This plate closes a quadcopter's four arm roots from above and is the floor of its electronics bay. Measured from the frame's centre, x aft, M3 screws arrive from below at (±10, ±10) and (±15.25, ±15.25) mm and must find their threads here; the inner four end 0.5 mm above the plate's top. A live 22 V speed controller lies 4 mm above it. Standoffs of 5 mm diameter stand on M3 screws at (±29, ±14) and (74.5, ±13), and a video transmitter centred at x = 53.5 needs M2 holes on both 20 and 25.5 mm squares. Two neighbours on the centreline reach into the plate's level: a beeper's holder, 11.6 mm across and centred at x = -37, rises to 1 mm above its underside, and a radio receiver, 11 mm wide and running aft from x = 73.5, starts 1 mm below its top. Each arm brings 14 N upward, or 100 N in a knock, 84 mm beyond its outermost screw. Yearly need: 2,000, for dry outdoor flying.

A plate under a live board should insulate, so I take phenolic laminate, routed from 3 mm sheet. At 100 N on a motor I estimate about 50 MPa in it, still to be tested.

Laminate holds no good M3 thread. Eight steel press nuts go in from above through 4.2 mm holes, so the screws pull their flanges down on the plate and don't rely on the press fit. The inner four sit in counterbores 6.5 mm wide and 1 mm deep. Their 1.5 mm flanges then end level with the screw tips, 3.5 mm under the board, and 2 mm of laminate remains below.

Behind the arms the plate narrows to about 15.7 mm each side of the centreline. It widens again beside the wider transmitter holes, which leaves 2.0 mm of material outside the rear pair and 2.4 mm outside the front pair. Ears at the rear carry the last two standoffs, and the plate is cut away between them.

The model, in CadQuery:

```python
"""Centre plate."""

import math
import cadquery as cq

PLATE_T = 3
STACK, INNER_STACK = 30.5, 20  # standard M3 board patterns
POST_X = 29
POST_Y = 14
REAR_X, REAR_Y = 74.5, 13
VTX_X, VTX_HOLES, VTX_WIDE_HOLES = 53.5, 20, 25.5  # standard M2 transmitter patterns
M3_HOLE, M2_HOLE, PRESS_NUT_HOLE = 3.2, 2.2, 4.2
NUT_SINK_D, NUT_SINK = 6.5, 1  # keeps the inner press nuts and their screws' tips 3.5 under the speed controller
CENTRE_PLATE = [(73, 8, 1.5), (78.2, 8, 3), (78.2, 17.3, 4), (70.5, 17.3, 8), (66, 15.7, 10), (42, 15.7, 15), (34, 19.5, 8), (17, 22, 15), (7, 18.3, 18),
                (-7, 18.3, 18), (-17, 22, 15), (-33.3, 18.3, 4), (-33.3, 10, 4), (-28, 7.5, 3)]
CENTRE_VENT = [(6, 0, 1.5), (0, 6, 1.5), (-6, 0, 1.5)]
VTX_VENT = [(44, 4.5, 2), (38, 8, 1.5)]


def both(half):
    """The corners of a symmetric outline, from those at +y."""
    return [*half, *[(x, -y, r) for x, y, r in half[::-1] if y]]


def pairs(*places):
    return [(x, side * y) for x, y in places for side in (-1, 1)]


def square(size, x=0):
    return pairs((x - size / 2, size / 2), (x + size / 2, size / 2))


def outline(corners):
    """A closed wire inside corners (x, y, radius)."""
    spots = [cq.Vector(x, y, 0) for x, y, _ in corners]
    path = cq.Workplane("XY")
    for k, (spot, (_, _, radius)) in enumerate(zip(spots, corners)):
        back = (spots[k - 1] - spot).normalized()
        on = (spots[(k + 1) % len(spots)] - spot).normalized()
        half = back.getAngle(on) / 2
        start = spot + back * (radius / math.tan(half))
        middle = spot + (back + on).normalized() * (radius * (1 / math.sin(half) - 1))
        end = spot + on * (radius / math.tan(half))
        path = path.lineTo(start.x, start.y) if k else path.moveTo(start.x, start.y)
        path = path.threePointArc((middle.x, middle.y), (end.x, end.y))
    return path.close()


POSTS = pairs((-POST_X, POST_Y), (POST_X, POST_Y))
REAR_POSTS = pairs((REAR_X, REAR_Y))

plate = outline(both(CENTRE_PLATE)).extrude(PLATE_T)
for vent in (CENTRE_VENT, VTX_VENT):
    plate = plate.cut(outline(both(vent)).extrude(PLATE_T))

result = (
    plate.faces(">Z").workplane(origin=(0, 0, PLATE_T))
    .pushPoints(square(STACK)).hole(PRESS_NUT_HOLE)
    .pushPoints(square(INNER_STACK)).cboreHole(PRESS_NUT_HOLE, NUT_SINK_D, NUT_SINK)
    .pushPoints(POSTS + REAR_POSTS).hole(M3_HOLE)
    .pushPoints(square(VTX_HOLES, VTX_X) + square(VTX_WIDE_HOLES, VTX_X)).hole(M2_HOLE)
)
```
